- Sliding side door of a balance's weighing chamber, 40,000 a year. It must be transparent, open at least 100 mm and move with under 3 N.
- Datum: the deck, and the stop that the closed door's front edge meets.
- It runs rearward in a track 3.5 mm wide, on a PTFE strip level with the deck that ends 194 mm behind the stop. Another PTFE strip lies above it, its face 215.5 mm over the deck. Friction is about 0.2.
- Closed, it must cover two posts, which span 0.5 to 9.5 mm and 162.5 to 171.5 mm behind the stop.
- The handle has two pegs, up to 3.9 mm thick, that pass through the door 23 mm behind its front edge, 35.5 and 60.5 mm above the deck. On the upper one a 6 mm head inside the chamber meets the rear post and ends the travel.
- Cleaned with 70% ethanol.

I use 3 mm soda-lime glass: ethanol does not craze it, and it has 0.25 mm of play on each side of the track.

The door is 177 mm long, so it laps the rear post by 5.5 mm when shut. It travels 162.5 - 3 - 23 = 136.5 mm, which leaves 127 mm clear behind the front post. The height of 215 mm leaves 0.5 mm under the upper strip, so the closed door stands clear of it.

Open, its middle is 31 mm beyond the end of the lower strip, and it tips. It weighs 177 x 215 x 3 mm x 2.5 g/cm³ = 0.285 kg, or 2.8 N. The upper strip then holds down its front corner with 2.8 x 31 / 57.5 = 1.5 N, and the lower one carries 4.3 N. At a friction of 0.2 that makes 1.2 N, well under the limit.

The two holes are 4 mm wide, so the pegs go in without touching their edges. They lie 21 mm in from the edge, where drilling is unlikely to crack it.

All the door's outer edges have a ground chamfer of 0.5 mm, on both faces. Left square, cut glass can slice a hand that reaches in past the open door. Between its chamfers the lower edge keeps 3 - 2 x 0.5 = 2 mm of flat to run on.

The model, in CadQuery:

```python
"""Side door, drawn lying flat: x runs rearward from the stop, y up from the deck.

The constants in Y and Z count from the balance's origin, 51 mm behind the stop and 85 mm below the deck.
"""

import cadquery as cq

DECK_Z = 85
GLASS, PLAY = 3, 0.25
DOOR_Y = -51
DOOR_L = 177
FRAME_TOP = 303
FRAME_WALL = 2
CEILING = FRAME_TOP - FRAME_WALL
GLIDE_T = 0.5
DOOR_H = CEILING - GLIDE_T - 0.5 - DECK_Z
FIN_Y = -28
FIN_Z = 112.5
FIN_PEGS = (8, 33)
PEG_D = 3.5
DOOR_HOLES = [(FIN_Y - DOOR_Y, FIN_Z + z - DECK_Z) for z in FIN_PEGS]
w = DOOR_L
h = DOOR_H
holes = DOOR_HOLES

result = (
    cq.Workplane("XY")
    .box(w, h, GLASS, centered=False)
    .edges("|Z")
    .fillet(1)
    .faces("|Z")
    .edges()
    .chamfer(0.5)  # ground, so that the outer edges cannot cut a hand
    .faces(">Z")
    .workplane(origin=(0, 0, 0))
    .pushPoints(holes)
    .hole(PEG_D + 2 * PLAY)
)
```
